Eight arc magnets ride on the core of a small servo rotor, and this sheet, stacked to 29.5 mm, makes up that core. It sits on a knurled 18 mm shaft seat; each magnet has an inner radius of 17.65 mm, spans 33 degrees with sides that point to the axis, and must be held at an even 45 degree pitch while its glue cures. The stack carries the magnets' flux from pole to pole and passes 3.82 N m to the shaft at up to 3000 rpm, and the line needs 1.18 million a year.

At over a million a year the sheet is blanked from 0.5 mm electrical steel in a progressive die, and any outline comes at the same stroke. That settles how to space the magnets: eight ribs on the 35.2 mm disc, 3.55 mm wide and 0.7 high. The gap between two magnets is 12 degrees, so each flank stands 17.65 x sin 6° = 1.84 mm from the rib's middle, and 0.07 is left a side. A turned solid core would need those ribs milled.

The ring between bore and magnets is 8.6 mm deep. Four half-sheared dimples, 1.4 mm across and 0.25 high, lock each sheet into the next. They lie on radius 13.5, near the middle of that ring, where steel is left on both sides. The disc's radius of 17.6 leaves 0.05 mm for glue under the magnets.

The part in FreeCAD (millimetres):

```python
"""Rotor lamination."""

import math
import FreeCAD as App
import Part
from FreeCAD import Vector

PRESS = 0.02  # on diameter
SHEET = 0.5
DIMPLE_D, DIMPLE_H = 1.4, 0.25
POLES = 8
CORE_D, CORE_BORE, CORE_RIB_W, CORE_RIB_H = 35.2, 18, 3.55, 0.7
CORE_DIMPLE_R, CORE_DIMPLES = 13.5, 4


def polar(radius, angle):
    return radius * math.cos(math.radians(angle)), radius * math.sin(math.radians(angle))


def around(radius, count, first=0):
    return [polar(radius, first + 360 * k / count) for k in range(count)]


def core_outline():
    radius = CORE_D / 2
    foot = math.degrees(math.asin(CORE_RIB_W / 2 / radius))
    tip_radius = math.hypot(radius + CORE_RIB_H, CORE_RIB_W / 2)
    tip = math.degrees(math.atan2(CORE_RIB_W / 2, radius + CORE_RIB_H))

    # corners of the ribs, one list for each corner
    first = 180 / POLES
    a = [Vector(*p) for p in around(radius, POLES, first - foot)]
    b = [Vector(*p) for p in around(tip_radius, POLES, first - tip)]
    c = [Vector(*p) for p in around(tip_radius, POLES, first + tip)]
    d = [Vector(*p) for p in around(radius, POLES, first + foot)]
    middle = [Vector(*p) for p in around(radius, POLES, 2 * first)]

    edges = []
    for k in range(POLES):  # they space the magnets
        edges += [
            Part.LineSegment(a[k], b[k]).toShape(),
            Part.LineSegment(b[k], c[k]).toShape(),
            Part.LineSegment(c[k], d[k]).toShape(),
            Part.Arc(d[k], middle[k], a[(k + 1) % POLES]).toShape(),
        ]
    bore = Part.Wire([Part.makeCircle(CORE_BORE / 2)])
    return Part.makeFace([Part.Wire(edges), bore], "Part::FaceMakerBullseye")


ROTOR_DIMPLES = around(CORE_DIMPLE_R, CORE_DIMPLES)
outline = core_outline()

# dimple and hollow are stamped to one size and grip by spring-back, drawn as a press fit
sheet = outline.extrude(Vector(0, 0, SHEET))
for x, y in ROTOR_DIMPLES:
    sheet = sheet.cut(Part.makeCylinder(DIMPLE_D / 2, DIMPLE_H, Vector(x, y, 0)))
    sheet = sheet.fuse(Part.makeCylinder((DIMPLE_D + PRESS) / 2, DIMPLE_H, Vector(x, y, SHEET)))

result = sheet.removeSplitter()
Part.show(result)
```
